- One part at the tail of a quadcopter is to hold two antennas, a receiver and the battery leads.
- Datum: deck surface, midway between two standoffs; y rearward, z up, mm.
- Standoffs: 5 mm round, at x = ±10, between decks 35 mm apart. The mount slides on from above before the upper deck closes.
- Video antenna: 11 g, 150 mm long, on an SMA socket with an 8 mm hexagon. Seat at (0, 13.5, 20), leaning back 40 degrees. Crews screw it on by hand.
- Control antenna: 141 mm long, lying across at y = 32, z = 5.5; its middle is a 4 mm rod of flexible TPU, 30 mm long; removable.
- Receiver: 11 x 17 x 4 mm, taped down.
- Battery leads: 4.2 mm, at x = 1.6 and -3.6, y = -5, z = 30.8, rising 17 degrees.
- A transmitter, 17 mm high, ends at y = -7.
- 2,000 a year.

Holding directions at 40, 17 and 0 degrees in one piece would need a mould with several slides. I print it in PA12 powder, which also needs no supports under the leaning shelf.

Two 8 mm sleeves, as tall as the standoffs, fit over them, and the upper deck keeps them down. Their bores are 5.3 mm with three small ribs near each end that crush by 0.15 mm each. Printed bores vary by about 0.2 mm either way, 0.1 mm on the radius, so in a wide one the ribs still crush by 0.05 mm; ribs that crush by only 0.05 mm would miss the standoff there by 0.05 mm and leave the mount loose. In a tight bore they crush by 0.25 mm, so they run for only 5 mm near each end of the sleeve: the mount still pushes on but can't rock. A tapered mouth starts the lower ribs, and the upper ones rise from the wall on a taper of their own.

Side walls 2.4 mm thick carry a 3 mm shelf for the SMA socket. A hexagon pocket, 8.2 mm across, under the shelf stops the socket from turning when the antenna is screwed on. The control antenna snaps into two clips with 3.3 mm mouths. The leads press into 3.8 mm grooves in a saddle between the sleeves, which grips them. A 1.6 mm floor takes the receiver.

The model, in build123d:

```python
"""Tail mount. Two sleeves on the rear standoffs, a saddle for the battery leads, a shelf for the video antenna, two clips for the T antenna, a floor for the receiver.

Drawn where it sits in the craft, z up from the ground: the brief's datum is at (0, 96.5, 17)."""

import math
from build123d import *

DECK_T = 3
STANDOFF_D, STANDOFF_H = 5, 35
ARM_TOP = 14  # the lower deck's underside, above the ground
DECK_TOP = ARM_TOP + DECK_T
TOP_Z = DECK_TOP + STANDOFF_H
LEAD_IN = 0.3
REAR_POST = (10, 96.5)
MOUNT_FLOOR, MOUNT_WALL, SLEEVE_D, SLEEVE_PLAY, MOUNT_RISE = 1.6, 2.4, 8, 0.3, 26
RIBS, RIB_D, RIB_L, RIB_CRUSH, SLEEVE_MOUTH = 3, 1.2, 5, 0.3, (6.2, 3)  # crush ribs near both ends of each sleeve grip its standoff, behind a tapered mouth; the crush is on the diameter
MOUNT_X = 13  # middle of each side wall
SADDLE_Y, SADDLE_Z, SADDLE_RISE, SADDLE_T, SADDLE_FOOT = 91.5, 47.8, 17, 4, 43  # grips the battery leads under the top plate
SADDLE_X, SADDLE_BORE, SADDLE_MOUTH = (1.6, -3.6), 3.8, 3
SMA_Y, SMA_Z, SMA_LEAN, SHELF_T, SHELF_L = 110, 37, 40, 3, 14
SMA_HOLE = 6.6
SMA_POCKET, SMA_BOSS_D = 8.2, 13  # a hexagon under the shelf keeps the socket from turning
SMA_NUT_H = 2
T_Y = 128.5
T_Z = 22.5
T_HUB_D = 4
CLIP_D = 9
CLIP_W = 3.6
CLIP_MOUTH = 3.3
UP = (Align.CENTER, Align.CENTER, Align.MIN)
DOWN = (Align.CENTER, Align.CENTER, Align.MAX)
SIDES = (1, -1)


def outline(corners):
    """A face from corners (x, y, radius): straight edges, each corner rounded to its radius."""
    points, arcs = [Vector(x, y) for x, y, _ in corners], []
    for k, (corner, (_, _, radius)) in enumerate(zip(points, corners)):
        back, on = (points[k - 1] - corner).normalized(), (points[(k + 1) % len(points)] - corner).normalized()
        half = math.radians(back.get_angle(on)) / 2
        reach = radius / math.tan(half)
        arcs.append((corner + back * reach, corner + (back + on).normalized() * (radius / math.sin(half) - radius), corner + on * reach))
    edges = []
    for before, arc in zip(arcs[-1:] + arcs, arcs):
        edges.append(Edge.make_line(before[2], arc[0]))
        if (arc[0] - arc[2]).length > 1e-6:
            edges.append(Edge.make_three_point_arc(*arc))
    face = Face(Wire(edges))
    return face if face.normal_at().Z > 0 else -face


def both_sides(corners):
    """The corners of the +x side, and their mirror image on the way back."""
    return corners + [(-x, y, r) for x, y, r in reversed(corners) if x]


def pair(x, y):
    return [(x, y), (-x, y)]


SHELF = Pos(0, SMA_Y, SMA_Z) * Rot(-SMA_LEAN, 0, 0)  # the SMA socket's seat: z along the video antenna
SADDLE = Pos(0, SADDLE_Y, SADDLE_Z) * Rot(SADDLE_RISE, 0, 0)  # y along the battery leads

post_y, wide = REAR_POST[1], 2 * MOUNT_X + MOUNT_WALL
with BuildPart() as mount:
    with BuildSketch(Plane.XY.offset(DECK_TOP)):
        add(outline(both_sides([(REAR_POST[0], post_y - SLEEVE_D / 2, 1), (wide / 2, post_y, 1), (wide / 2, T_Y, 1)])))
    extrude(amount=MOUNT_FLOOR)
    with Locations(*[(x, y, DECK_TOP) for x, y in pair(*REAR_POST)]):
        Cylinder(SLEEVE_D / 2, STANDOFF_H, align=UP)
    for side in SIDES:
        with BuildSketch(Plane.YZ.offset(side * MOUNT_X)):
            Polygon((post_y, DECK_TOP), (T_Y, DECK_TOP), (T_Y, T_Z + CLIP_D / 2 - 1), (SMA_Y + 6, SMA_Z - 2), (SMA_Y - 5, DECK_TOP + MOUNT_RISE), (post_y, DECK_TOP + MOUNT_RISE), align=None)
        extrude(amount=MOUNT_WALL / 2, both=True)
        with BuildSketch(Plane.YZ.offset(side * MOUNT_X)):
            with Locations((T_Y, (DECK_TOP + T_Z + CLIP_D / 2) / 2)):
                RectangleRounded(CLIP_D, T_Z + CLIP_D / 2 - DECK_TOP, 2.5)
        extrude(amount=CLIP_W / 2, both=True)
    with BuildSketch(Plane.XY.offset(SADDLE_FOOT)):
        add(outline(both_sides([(REAR_POST[0], SADDLE_Y - SADDLE_T / 2, 2), (*REAR_POST, 0), (REAR_POST[0] - SLEEVE_D / 2, SADDLE_Y + SADDLE_T / 2, 1)])))
    extrude(amount=TOP_Z - SLEEVE_PLAY - SADDLE_FOOT)
    with Locations(*[SADDLE * Pos(x, 0, 0) for x in SADDLE_X]):
        Cylinder(SADDLE_BORE / 2, 2 * SADDLE_T, rotation=(90, 0, 0), mode=Mode.SUBTRACT)
        Box(SADDLE_MOUTH, 2 * SADDLE_T, 2 * SADDLE_T, align=UP, mode=Mode.SUBTRACT)
    with Locations(SHELF):
        Box(2 * MOUNT_X, SHELF_L, SHELF_T, align=DOWN)
        Cylinder(SMA_BOSS_D / 2, SHELF_T + SMA_NUT_H + LEAD_IN, align=DOWN)
        Cylinder(SMA_HOLE / 2, SHELF_T, align=DOWN, mode=Mode.SUBTRACT)
    with BuildSketch(Plane(SHELF).offset(-SHELF_T)):
        RegularPolygon(SMA_POCKET / 2, 6, major_radius=False)
    extrude(amount=-SMA_NUT_H, mode=Mode.SUBTRACT)
    for depth, flats in ((SMA_NUT_H, SMA_POCKET), (SMA_NUT_H + LEAD_IN, SMA_POCKET + 2 * LEAD_IN)):
        with BuildSketch(Plane(SHELF).offset(-SHELF_T - depth)):
            RegularPolygon(flats / 2, 6, major_radius=False)
    loft(mode=Mode.SUBTRACT)
    with BuildSketch(Plane.YZ):
        with Locations((T_Y, T_Z)):
            Circle(T_HUB_D / 2 + 0.05)
            Polygon((0, -CLIP_MOUTH / 2), (2, -CLIP_MOUTH / 2), (CLIP_D / 2, -T_HUB_D / 2 - 0.2), (CLIP_D / 2, T_HUB_D / 2 + 0.2), (2, CLIP_MOUTH / 2), (0, CLIP_MOUTH / 2), align=None)
    extrude(amount=wide, both=True, mode=Mode.SUBTRACT)
    with BuildSketch(Plane.XY.offset(DECK_TOP)):
        with Locations(*pair(*REAR_POST)):
            Circle((STANDOFF_D + SLEEVE_PLAY) / 2)
    extrude(amount=STANDOFF_H, mode=Mode.SUBTRACT)
    for foot, length in ((0, SLEEVE_MOUTH[1] + RIB_L), (STANDOFF_H - RIB_L, RIB_L)):
        with Locations(*[(x, y, DECK_TOP + foot) for x, y in pair(*REAR_POST)]):
            with PolarLocations((STANDOFF_D - RIB_CRUSH + RIB_D) / 2, RIBS, 90):
                Cylinder(RIB_D / 2, length, align=UP)
                if foot:
                    Cone(0, RIB_D / 2, SLEEVE_MOUTH[1], align=DOWN)  # the upper ribs rise gently from the wall
    with Locations(*[(x, y, DECK_TOP) for x, y in pair(*REAR_POST)]):
        Cone(SLEEVE_MOUTH[0] / 2, STANDOFF_D / 2 - RIB_CRUSH, SLEEVE_MOUTH[1], align=UP, mode=Mode.SUBTRACT)

result = mount.part
```
